Robots forget their position if the encoder batteries die, so the cells must be changeable from outside the connector box. This panel carries their holder.

From the panel's centre, in mm: the box's frame has an opening of 132 x 158, and M6 threads at ±60 across and ±88 up. Panels stand side by side at a pitch of 150, and a 2 mm rubber seal lies between panel and frame. The bought battery holder has a body 76 square that passes 36 behind the panel's face, and a flange 88 wide and 108 high in front. Its four M4 x 8 screws sit at ±30 across and ±47 up, through 4 mm of flange. With cells it weighs 0.75 kg. The shop is dusty and sometimes wet. 1,000 a year.

Two jobs set this shape: pressing a seal evenly, and holding a light plastic case. It is a flat plate of painted S235, laser-cut, 148 x 192. That leaves 2 mm to the next panel and covers the frame's opening by 8 at the sides and 17 above and below, enough for the seal.

Four 6.6 holes match the frame's M6 threads. They are up to 176 apart, so the plate must stay flat between them as the rubber is squeezed; it is 4 thick. That is enough only for soft closed-cell rubber, which squeezed by a fifth presses with about 0.05 MPa, or 0.4 N per mm along the 8 mm sides, and bows the plate by about 0.1. Solid rubber would press with some 0.75 MPa, or 6 N per mm, under which the plate would bow by about 1.7. The rubber has only 0.4 of squeeze to give back, so midway along the sides the plate would rise until hardly any pressure was left, and they would leak. So the seal's designer is asked for closed-cell neoprene of that softness, 2 mm thick, with 12.5 holes at the four screws. In each hole lies a plain M6 washer, 12 across and 1.6 thick, which stops the screw at a squeeze of 0.4; without it, the screws would crush such soft rubber flat. That leaves 2.75 of rubber between each hole and the frame's opening.

That thickness also takes the holder's screws directly. Four M4 threads go through it with over five turns, and the 8 mm screws end flush at the back, so no nuts are needed inside the box.

The window is 78 square, 1 mm clear of the case on each side. The case's flange covers it all round, by 5 at the sides, but fitted dry it would let water and dust creep under it and through that 1 mm gap into the box. So a 3 mm bead of silicone-free MS-polymer sealant goes on the panel, round the window and over the four M4 holes, before the holder is screwed down; the screws carry some of it into their threads. The robot is for spot welding, and car body shops bar silicone, as traces of it spoil the paint.

CAD program (CadQuery, mm):

```python
"""Battery panel."""

import cadquery as cq

CLEAR = {3: 3.4, 4: 4.5, 5: 5.5, 6: 6.6, 8: 9, 10: 11, 12: 13.5, 16: 17.5, 20: 24}


def four(x, y):
    return [(x, y), (-x, y), (-x, -y), (x, -y)]


PANEL_PITCH = 150
PANEL_H = 192
PANEL_SCREWS = four(60, 88)
PANEL_T = 4
BATTERY_HALF = 38
BATTERY_HOLES = four(30, 47)

panel = (
    cq.Workplane("XY")
    .rect(PANEL_PITCH - 2, PANEL_H)
    .extrude(PANEL_T)
    .edges("|Z")
    .fillet(3)
)

# The holder's flange is bedded in silicone-free sealant, round the window and over the taps
window = (
    cq.Workplane("XY")
    .rect(2 * (BATTERY_HALF + 1), 2 * (BATTERY_HALF + 1))
    .extrude(PANEL_T)
    .edges("|Z")
    .fillet(4)
)
screws = cq.Workplane("XY").pushPoints(PANEL_SCREWS).circle(CLEAR[6] / 2).extrude(PANEL_T)
taps = cq.Workplane("XY").pushPoints(BATTERY_HOLES).circle(4 / 2).extrude(PANEL_T)

result = panel.cut(window).cut(screws).cut(taps)
```
